- Plain bearing at the outer end of each half brush in a pool cleaner; 120,000 a year.
- Along the axis, mm outboard from the robot's mid-plane: the housing runs from 150 to 174. Its bore is 25 in diameter, referred to 148.5, and narrows outboard by 0.6 degrees a side. It has a keyway 3.2 wide, open to 153.
- The journal is 20 in diameter at 148.5 and narrows the same way. The brush's flange ends at 148 and runs into the journal with a radius of 1.5. A turning hub begins at 175.5, where it is 19.6 in diameter.
- The bush goes in from the inboard side.
- Up to 78 rpm. Running load is about 80 N at the rear, from track tension and weight; about 150 N if a front brush jams.
- Flooded with sandy pool water, no seals.

The journal and the housing are both drafted, so a straight bush would touch at one end only. This one tapers by the same 0.6 degrees inside and out, and keeps an even fit along its length: 0.3 mm on the diameter at the journal and 0.3 mm in the housing.

The journal's root sets the size of the bore's lead-in. Its radius reaches to 149.5, and to 150 when the brush floats outboard against the bush. A lead-in of only 0.5 mm would end at 149, where the radius stands 0.08 mm proud of the journal, and the loaded journal would ride on the bore's edge. So the lead-in is 2 mm at 45 degrees and ends at 150.5, clear of the radius. The 24.7 mm of bore that remain take 80/(20 × 24.7) = 0.16 MPa.

Running wet without grease points to acetal. The bush is nearly 27 mm long, and on the bore beyond its lead-in 80 N gives the 0.16 MPa above, at 0.08 m/s or less.

A flange 1.5 mm thick seats on the housing's inboard end. The brush's flange, 0.5 mm away, then keeps the bush from backing out, so it needs no fastener. The outer hub clears the other end by 0.3 mm but is too small to hold it: 19.6 mm across, against a bore of 19.7 mm. A key 3 mm wide stops it from turning, and wear stays in this cheap piece. It is injection moulded and parts behind the flange.

CAD program (CadQuery, mm):

```python
"""Brush bush. Keyed in the track frame; a brush's adapter runs in it."""

from math import radians, tan
import cadquery as cq

PLAY = 0.3
RIB_DRAFT = 0.6
PLATE_Y = (171, 174)
JOURNAL_D = 20
BUSH_D = 25
BUSH_Y = 148.5
LEAD_IN = 2.0  # clears the radius at the journal's root, even with the brush 0.5 outboard


def slope(degrees_):
    return tan(radians(degrees_))


def seat_r(d, y, foot):
    """Moulded journals, bushes and their bores all narrow outboard by the same draft, so they fit along their length."""
    return d / 2 - (y - foot) * slope(RIB_DRAFT)


start, end = BUSH_Y, PLATE_Y[1] + 1.2
bore, r = lambda y: seat_r(JOURNAL_D + PLAY, y, start), lambda y: seat_r(BUSH_D - PLAY, y, start)
flange = [(bore(start) + LEAD_IN, start), (r(start) + 3, start), (r(start) + 3, start + 1.5), (r(start + 1.5), start + 1.5)]
bush = (
    cq.Workplane("XZ")
    .polyline([*flange, (r(end - 0.5), end - 0.5), (r(end) - 0.5, end), (bore(end), end), (bore(start + LEAD_IN), start + LEAD_IN)])
    .close()
    .revolve(360, (0, 0, 0), (0, 1, 0))
)
key = cq.Workplane("XY", origin=(r(start) - 1, 0, start + 1)).box(3.5, 3, 3.2, centered=(False, True, False))

result = bush.union(key)
```
